Design the shell over the right knee of a walking toy. It also has to keep the lower leg on its pivot.

Datum: knee axis at the inner face of the leg frame's 2.5 mm plate (a pad round the axis goes 1.8 mm further in); x to the tail, y up, z outward (left-handed axes).

1. The frame's pivot is 8.4 mm across and ends at z = 11.7. A 2.3 mm tapping screw comes through it from inside and stands out 6.4 mm.
2. The lower leg turns on it: bore 8.65 mm, hub 11.8 mm, ending at z = 11.5. The limb is 14.4 mm wide and reaches z = 19. It swings between 12° and 33° forward of straight down. Its lever swings inside this cover: with the leg 13° forward it reaches to (8, 7), with a rounded end of 4 mm radius and a screw's head up to z = 7.2.
3. The frame's arm, 2.5 mm thick, arrives from (-32, 29), where it is 16 mm wide, and narrows to 12.8 mm at the axis. A ridge on it, up to z = 11.7, ends 8 mm short of the axis in a nose of 2.4 mm radius; 13.5 mm from the axis, where it enters this cover, it is 7.3 mm wide.
4. The thigh's cover ends on the line (-33, 0) to (-6, 12.5).
5. This cover is fixed to the frame and must not turn. 100,000 a year.

The cover doubles as the pivot's retaining washer. Its inner boss is 9.8 mm across where it meets the pivot, wider than the lower leg's 8.65 mm bore. The leg's opening cuts it flat 2.6 mm below the axis there, but 244° of its edge is left to hold the hub. The hub ends 0.2 mm short of it, so the leg swings freely but cannot come off. A solid boss would be 4 mm thick round its pilot where the skin is 1.8 mm, and would sink the face outside. So a groove from 4.6 to 7.2 mm across runs up to the skin, at about z = 23, and leaves a boss for the screw and a ring for the hub, each 1.3 to 1.6 mm thick. The pilot is 11 mm deep for the 6.4 mm of screw: ending at 9.5 mm it would leave 3.7 mm of solid plastic under the face, and at 11 mm it leaves 2.2 mm.

A notch fitted round the frame's arm and ridge takes the turning load that one screw cannot. Its sides along the arm lean 3°, because the mould shuts there too and would scuff on 2.5 mm of upright edge. That opens each by 0.13 mm at the rim, but the gap stays 0.1 mm at the arm's outer face, which takes the load.

The lower leg needs a wide way out. The opening starts 3 mm below the axis, extends further forward than back to suit the swing, and reaches z = 19.6, which clears the limb by 0.6 mm. Its edges lean 3°, because the two halves of the mould shut on each other there and would scuff if they were upright.

ABS is moulded with walls of about 1.8 mm and folds of skin on the outside. An end wall closes the shell toward the thigh.

The model, in CadQuery:

```python
"""Right knee cover. It is drawn as the left one, with the knee axis at X = 93, Y = 62 and the inner face of the frame's plate at Z = 32.3, then mirrored:
in the result that face is at Z = -32.3, and outward is -Z."""

import math
import cadquery as cq

WALL = 1.8
DRAFT, RIB_DRAFT, SKIN_DRAFT = 1, 0.7, 2.5
SHUT_OFF = 3  # the lean of an opening's edges, where the halves of the mould shut on each other
LEAD_IN = 0.3  # the chamfer on pivots and bores
PILOT, BOSS = 1.85, 4.6  # for a 2.3 tapping screw


def rect(length, turn):
    return complex(length * math.cos(turn), length * math.sin(turn))


def phase(way):
    return math.atan2(way.imag, way.real)


CRANK, THROW, CRANK_POSE = 56 + 92j, 5, -15
KNEE = 93 + 62j
HIP = CRANK + rect(THROW, math.radians(CRANK_POSE))
FRAME_AT = 32.3
FRAME_THICK = 2.5
SHANK_AT = 35.1
SHANK_THICK = 2.4
KNEE_PIVOT = 8.4
KNEE_END = 44
KNEE_GROOVE = 7.2  # across the groove between the screw's boss and the ring that holds the hub
ECCENTRIC = 20.4
FRAME_RIM = (1.7, 9.2)
KNEE_ROWS = [(61.5, 61, 86.5, 72.6, 19.5, 3, 3, 0.5), (69, 54.5, 92, 74, 22.5, 3, 3, 0.5), (79, 49.5, 100, 76.5, 24.5, 3.2, 3, 0.5), (91, 47, 108, 74.5, 25, 3.2, 3, 0.48), (103, 46, 114, 67, 24, 3, 3, 0.48)]


def xy(p):
    return (p.real, p.imag)


def slope(height, draft):
    return abs(height) * math.tan(math.radians(draft))


def post(p, z0, z1, d, draft=RIB_DRAFT):
    """A boss, pin or hole along Z: d across at z1, and wider toward z0 by the draft."""
    cone = cq.Solid.makeCone(d / 2 + slope(z1 - z0, draft), d / 2, abs(z1 - z0), cq.Vector(*xy(p), z0), cq.Vector(0, 0, z1 - z0))
    return cq.Workplane(obj=cone)


def pilot(p, mouth, end):
    """The hole for a tapping screw, which comes in at the height mouth."""
    wide = PILOT / 2
    return (
        cq.Workplane("XZ", origin=(*xy(p), 0))
        .polyline([(0, mouth), (wide + LEAD_IN, mouth), (wide, mouth + math.copysign(LEAD_IN, end - mouth)), (wide - slope(end - mouth, RIB_DRAFT), end), (0, end)])
        .close()
        .revolve(360, (0, 0, 0), (0, 1, 0))
    )


def ring(corners, z, grow):
    """A closed outline at height z, grown outward. Corners are (x, y) for a sharp outline, or circles (x, y, radius) that it is wrapped round."""
    if sum(a[0] * b[1] - a[1] * b[0] for a, b in zip(corners, [*corners[1:], corners[0]])) < -1e-6:
        corners = corners[::-1]
    centres, count = [complex(*c[:2]) for c in corners], len(corners)
    ways = [centres[(k + 1) % count] - centres[k] for k in range(count)]
    point = lambda p: cq.Vector(*xy(p), z)
    if len(corners[0]) == 2:
        out = [-1j * w / abs(w) for w in ways]
        return cq.Wire.makePolygon([point(c + grow * (out[k] + out[k - 1]) / (1 + (out[k] / out[k - 1]).real)) for k, c in enumerate(centres)], close=True)
    radii = [c[2] + grow for c in corners]
    out = [w / abs(w) * rect(1, -math.acos((radii[k] - radii[(k + 1) % count]) / abs(w))) for k, w in enumerate(ways)]
    edges = []
    for k, (c, r) in enumerate(zip(centres, radii)):
        middle = out[k - 1] * rect(1, phase(out[k] / out[k - 1]) % math.tau / 2)
        edges.append(cq.Edge.makeThreePointArc(*(point(c + r * n) for n in (out[k - 1], middle, out[k]))))
        edges.append(cq.Edge.makeLine(point(c + r * out[k]), point(centres[(k + 1) % count] + radii[(k + 1) % count] * out[k])))
    return cq.Wire.assembleEdges(edges)


def slab(corners, z0, z1, draft=DRAFT, grow=0):
    """An outline at z0, extruded to z1 and narrowing that way by the draft."""
    base = ring(corners, z0, grow)
    if not draft:
        return cq.Workplane(obj=cq.Solid.extrudeLinear(base, [], cq.Vector(0, 0, z1 - z0)))
    return cq.Workplane(obj=cq.Solid.makeLoft([base, ring(corners, z1, grow - slope(z1 - z0, draft))], True))


def box(x0, x1, y0, y1):
    return [(x0, y0), (x1, y0), (x1, y1), (x0, y1)]


def blend(v, a, b):
    """Rises smoothly from 0 at a to 1 at b."""
    t = min(max((v - a) / (b - a), 0), 1)
    return t * t * (3 - 2 * t)


def folds(s, t, pitch):
    """Folds of skin across a limb, -1 in a crease to 0 on a crest; s runs along the limb and t round it."""
    turns = s / pitch + 0.5 * math.sin(t / 11 + s / 17) + 0.3 * math.sin(t / 5.3 - s / 7) + 0.2 * math.sin(s / 3.1)
    return -(0.5 + 0.5 * math.cos(2 * math.pi * turns)) ** 1.6 * (0.75 + 0.25 * math.sin(t / 6 + s / 2.3))


def running(steps):
    """The distance at the start and after each step."""
    marks = [0]
    for step in steps:
        marks.append(marks[-1] + step)
    return marks


def passed(marks, s):
    """How many of the marks lie at or before s."""
    return sum(mark <= s for mark in marks)


def course(rows):
    """A smooth run through the rows: the row at any distance, and the whole length."""
    steps = [(math.dist(a[:2], b[:2]) + math.dist(a[2:4], b[2:4])) / 2 for a, b in zip(rows, rows[1:])]
    marks = running(steps)
    rates = [[(v - u) / h for u, v in zip(a, b)] for a, b, h in zip(rows, rows[1:], steps)]
    slopes = [rates[0], *([(p + q) / 2 if p and q else 0 for p, q in zip(a, b)] for a, b in zip(rates, rates[1:])), rates[-1]]

    def row(s):
        k = min(max(passed(marks, s) - 1, 0), len(steps) - 1)
        t, h = (s - marks[k]) / steps[k], steps[k]
        return [(1 + 2 * t) * (1 - t) ** 2 * a + t * (1 - t) ** 2 * h * p + t * t * (3 - 2 * t) * b + t * t * (t - 1) * h * q for a, b, p, q in zip(rows[k], rows[k + 1], slopes[k], slopes[k + 1])]

    return row, marks[-1]


def arch(a, b, high, fullness, peak, count, lift, past):
    """One section from a to b as (plan point, height), evenly spaced and leaning in from both ends by the draft."""
    width, lean, fine = abs(b - a), math.tan(math.radians(SKIN_DRAFT)), []
    for k in range(81):
        turn, side = math.pi * (k / 80 - 0.8 * math.sin(k * math.pi / 20) / (4 * math.pi)), k > 40
        rise, half = abs(math.sin(turn)) ** (2 / fullness[side]) * (0 < k < 80), width * (1 - peak if side else peak)
        fine.append(complex(width * peak + (1 if side else -1) * (half - min(lean * high, half / 2) * rise) * abs(math.cos(turn)) ** (2 / fullness[side]), high * rise))
    run = running(abs(q - p) for p, q in zip(fine, fine[1:]))
    distances = [run[-1] * k / count for k in range(count + 1)]
    spots = [(min(passed(run, t), 80) - 1, t) for t in distances]
    even = [fine[i] + (fine[i + 1] - fine[i]) * (t - run[i]) / (run[i + 1] - run[i]) for i, t in spots]
    outward = [-1, *(1j * (q - p) / abs(q - p) for p, q in zip(even, even[2:])), 1]
    points = [p + n * lift(t) for p, n, t in zip(even, outward, distances)]
    for k in range(1, count // 2):
        for i, way in ((k, 1), (count - k, -1)):
            least = points[i - way].real * way + lean / 2 * abs(points[i].imag - points[i - way].imag)
            points[i] = complex(way * max(points[i].real * way, least), points[i].imag)
    points[0], points[-1] = points[0] - past * (1j + lean), points[-1] - past * (1j - lean)
    return [(a + (b - a) * p.real / width, p.imag) for p in points]


def bspline(poles):
    """A cubic B-spline with these control points and evenly spaced knots, drawn through its points at the knots."""
    knots = [poles[0], *((a + b * 4 + c) * (1 / 6) for a, b, c in zip(poles[1:-1], poles[2:-1], poles[3:-1])), poles[-1]]
    knots[1] = knots[1] + (poles[1] - poles[2]) * (1 / 12)
    knots[-2] = knots[-2] + (poles[-2] - poles[-3]) * (1 / 12)
    tangents = [(poles[1] - poles[0]) * 3, (poles[-1] - poles[-2]) * 3]
    return cq.Edge.makeSpline(knots, tangents=tangents, parameters=[float(k) for k in range(len(knots))], scale=False)


def sculpt(rows, wall=0, ends=(0, 0), grain=None, past=1, step=3, count=24):
    """A smooth solid through the rows, above the parting; a room reaches past it.
    ends: the depth of the dome at each end, 0 for a flat wall, None for an open end. wall: the room inside.
    grain(s, t): fine relief."""
    row, length = course(rows)
    first, last = (-1 * bool(wall) if depth is None else wall for depth in ends)
    deep = [depth - wall if depth else 0 for depth in ends]
    tips = []
    for d in deep:
        n = max(6, round(1.4 * d / step)) if d else 0
        tips.append([d * (1 - math.cos(0.14 + k * 1.43 / n)) for k in range(n)])
    start, stop = first + deep[0], length - last - deep[1]
    spans = max(round((stop - start) / step), 2)
    places = [*(first + v for v in tips[0]), *(start + (stop - start) * k / spans for k in range(spans + 1)), *(length - last - v for v in tips[1][::-1])]
    places = sorted([*places, *(end + way * (stop - start) / spans / 3 for end, way, d in ((start, 1, deep[0]), (stop, -1, deep[1])) if not d)])
    wires = []
    for s in places:
        r, ahead = row(s), row(s + 0.5)
        a, b = complex(*r[:2]), complex(*r[2:4])
        da, db = complex(*ahead[:2]) - a, complex(*ahead[2:4]) - b
        across, top = (b - a) / abs(b - a), a + (b - a) * r[7]
        slant = math.hypot(1, ahead[4] - r[4])
        a, b = (p + way * across * wall * min(abs(d) / max(abs((d / across).imag), 1e-6), 1.6) for p, d, way in ((a, da, 1), (b, db, -1)))
        f = min(math.sqrt(1 - max(1 - v / d, 0) ** 2) if d else 1 for v, d in ((s - first, deep[0]), (length - last - s, deep[1])))
        peak, a, b = abs(top - a) / abs(b - a), top + (a - top) * f, top + (b - top) * f
        lift = lambda t: f * f * grain(s, t) * blend(s, 0.5, 3) * blend(length - s, 0.5, 3) if grain else 0
        tilt = 1j * across * math.copysign(slope(1, DRAFT), ((da + db) / across).imag) * ((not ends[0]) * (1 - blend(s - first, 0, 6)) - (not ends[1]) * (1 - blend(length - last - s, 0, 6)))
        high = (r[4] - wall * slant) * f
        points = [cq.Vector(*xy(p + tilt * z), z) for p, z in arch(a, b, high, r[5:7], peak, count, lift, past)]
        wires.append(cq.Wire.assembleEdges([bspline(points), cq.Edge.makeLine(points[-1], points[0])]))
    return cq.Workplane(obj=cq.Solid.makeLoft(wires)).cut(slab(box(-250, 250, -100, 250), -bool(wall) * (past - 1), -20, 0))


def frame_arm(z0, z1, draft=0, grow=0):
    return slab([(*xy(HIP), 8), (*xy(KNEE), 6.4)], z0, z1, draft, grow)


def from_knee(distance):
    return xy(KNEE + (HIP - KNEE) * distance / abs(HIP - KNEE))


def frame_rim():
    """The outline of the wall that runs round the eccentric and on toward the knee."""
    return [(*xy(HIP), ECCENTRIC / 2 + 3.3), (*from_knee(10.4), 2.4)]


def cover_notch():
    """Where the frame passes from the thigh cover to the knee cover; it keeps both from turning."""
    top = FRAME_AT + FRAME_THICK
    return (
        frame_arm(top, FRAME_AT - 1, -SHUT_OFF, 0.1)
        .union(slab(frame_rim(), top + FRAME_RIM[1] + 0.3, top - 1, -SHUT_OFF, 0.17))
        .intersect(slab(box(73, 95, 62, 80), 50, 30, -SHUT_OFF, -0.3))
    )


def shank_notch():
    """The opening for the shank to swing in."""
    sweep = [xy(KNEE + p) for p in (-21.4 - 18j, 4.4 - 21j, 7.6 - 3j, -11.4 - 3j)]
    return slab(sweep, SHANK_AT + SHANK_THICK + 14.4, FRAME_AT - 1, -SHUT_OFF)


def make_left_knee():
    front, back = complex(*KNEE_ROWS[0][:2]), complex(*KNEE_ROWS[0][2:4])
    hub_ring = post(KNEE, 62, KNEE_END, KNEE_PIVOT + 1.4).cut(post(KNEE, 62, KNEE_END, KNEE_GROOVE, -RIB_DRAFT))  # the ring that holds the hub
    end_wall = (
        slab(box(-9, 45, -WALL + 0.1, 9), FRAME_AT - 2, 62, -DRAFT)
        .rotate((0, 0, 0), (0, 0, 1), math.degrees(phase(back - front)))
        .translate((*xy(front), 0))
    )
    room = (
        sculpt(KNEE_ROWS, WALL, ends=(None, 10), past=2, step=2.5, count=20)
        .translate((0, 0, FRAME_AT))
        .cut(hub_ring)
        .cut(post(KNEE, 62, KNEE_END, BOSS))
        .cut(end_wall)
    )
    return (
        sculpt(KNEE_ROWS, ends=(0, 10), grain=lambda s, t: 0.55 * folds(s, t, 3.9), step=0.8, count=24)
        .translate((0, 0, FRAME_AT))
        .cut(room)
        .cut(pilot(KNEE, KNEE_END, KNEE_END + 11))
        .cut(cover_notch())
        .cut(shank_notch())
    )


piece = make_left_knee()

result = piece.mirror("XY")
```
